Our robot idol wears a round white dome over each ear, like headphones. It hides the screws that hold the hair and has to come off by hand, or with a thin blade, when the head is serviced. It shouldn't drop off while dancing.

Datum: the flat side of the hair, z outward. On it stands a ring 53 mm across and 3.1 high, with five sprung fingers. Each finger has a barb that reaches a radius of 27.15 mm between z 1.84 and 2.1. Below that the barb slopes back to 26.5 at z 0.72; above, it tapers to 26.65 at the ring's top. A finger gives 0.4 mm under 2 N. Screw heads inside the ring stand less than 2 mm high. We need 200 a year.

Two hundred a year do not pay for a mould of this size, so the dome is sintered in PA12, with a wall of about 1.3 mm.

It is 57 mm across and 18.7 high: a short, nearly straight skirt, a rounded edge and a spherical top. Just inside the mouth runs a bead with a radius of 26.75, so each barb overlaps it by 0.4 mm, which is what a finger gives. The bead's mouth side is sloped, so it rides over the barbs' tapered tops as the dome is pushed on.

Behind the bead the wall falls away at 30° to the axis, to match the barbs. A square ledge would hold harder but could not be pulled off by hand. With five fingers at 2 N, the ramp lets go at about 10 x tan 30° = 6 N, plus friction. A notch in the rim, 4 x 0.8 mm, takes the blade.

CAD program (build123d, mm):

```python
"""Ear dome."""

import math
from build123d import *

CAP_WALL = 1.3
DOME_D, DOME_H = 57, 18.7
BARB, BEAD_H, RETURN, PRY = 0.45, 1.1, 30, (4, 0.8)   # bead: depth, height, degrees of its back ramp; notch for a blade
ADD = Mode.ADD
CUT = Mode.SUBTRACT


def outline(corners):
    """A face through corners (u, v) or (u, v, radius)."""
    points, turns = [Vector(c[0], c[1]) for c in corners], []
    for i, (p, corner) in enumerate(zip(points, corners)):
        if len(corner) == 2:
            turns.append([p])
            continue
        a, b = (points[i - 1] - p).normalized(), (points[(i + 1) % len(points)] - p).normalized()
        half, r = math.acos(a.dot(b)) / 2, corner[2]
        turns.append([p + a * (r / math.tan(half)), p + (a + b).normalized() * (r / math.sin(half) - r), p + b * (r / math.tan(half))])
    edges = []
    for turn, following in zip(turns, turns[1:] + turns[:1]):
        if len(turn) == 3:
            edges.append(Edge.make_three_point_arc(*turn))
        if (turn[-1] - following[0]).length > 1e-6:
            edges.append(Edge.make_line(turn[-1], following[0]))
    return Face(Wire(edges))


def slab(axis, corners, span, mode=ADD):
    """An outline extruded over a span of "x" (drawn in y, z), "y" (in x, z) or "z" (in x, y)."""
    plane = {"x": Plane.YZ, "y": Plane.XZ, "z": Plane.XY}[axis]
    start = -max(span) if axis == "y" else min(span)
    with BuildPart(mode=Mode.PRIVATE) as prism:
        extrude(plane.offset(start) * outline(corners), abs(span[1] - span[0]), dir=plane.z_dir)
    add(prism.part, mode=mode)


def turned(corners, mode=ADD, degrees=360):
    """An outline (radius, z) revolved about z."""
    with BuildPart(mode=Mode.PRIVATE) as ring:
        revolve(Plane.XZ * outline(corners), Axis.Z, degrees)
    add(ring.part, mode=mode)


def bead(cap_d):
    """The inside of a cap's rim, from its mouth upward. The back ramp lets it off the barbs."""
    r = cap_d / 2 - CAP_WALL
    return [(r, 0), (r - BARB, BEAD_H - 0.2), (r - BARB, BEAD_H), (r + 0.1, BEAD_H + (BARB + 0.1) / math.tan(math.radians(RETURN)))]


def dome(d, skirt, height, edge):
    """A low cylinder under a spherical top, with a round edge between."""
    with BuildPart() as solid:
        with BuildSketch(Plane.XZ) as section:
            with BuildLine():
                Polyline((0, height), (0, 0), (d / 2, 0), (d / 2 - 0.1, skirt))
                TangentArc((0, height), (d / 2 - 0.1, skirt), tangent=(1, 0))
            make_face()
            fillet(section.vertices().sort_by(Axis.Y)[-2], edge)
        revolve(axis=Axis.Z)
    return solid.part


def pry_notch(d):
    width, height = PRY
    with BuildPart(mode=Mode.PRIVATE) as notch:
        slab("x", [(-width / 2, 0), (width / 2, 0), (width / 2 - 0.3, height), (0.3 - width / 2, height)], (-d / 2 - 1, 3 - d / 2))
    return notch.part


d = DOME_D
skirt = 4.5
height = DOME_H
edge = 7

with BuildPart() as piece:
    add(dome(d, skirt, height, edge))
    with BuildPart(mode=CUT):
        add(dome(d - 2 * CAP_WALL + 0.1, skirt - 0.8, height - CAP_WALL, edge - CAP_WALL))
        turned([*bead(d), (d / 2, 0)], CUT)
    add(pry_notch(d), mode=CUT)

result = piece.part
```
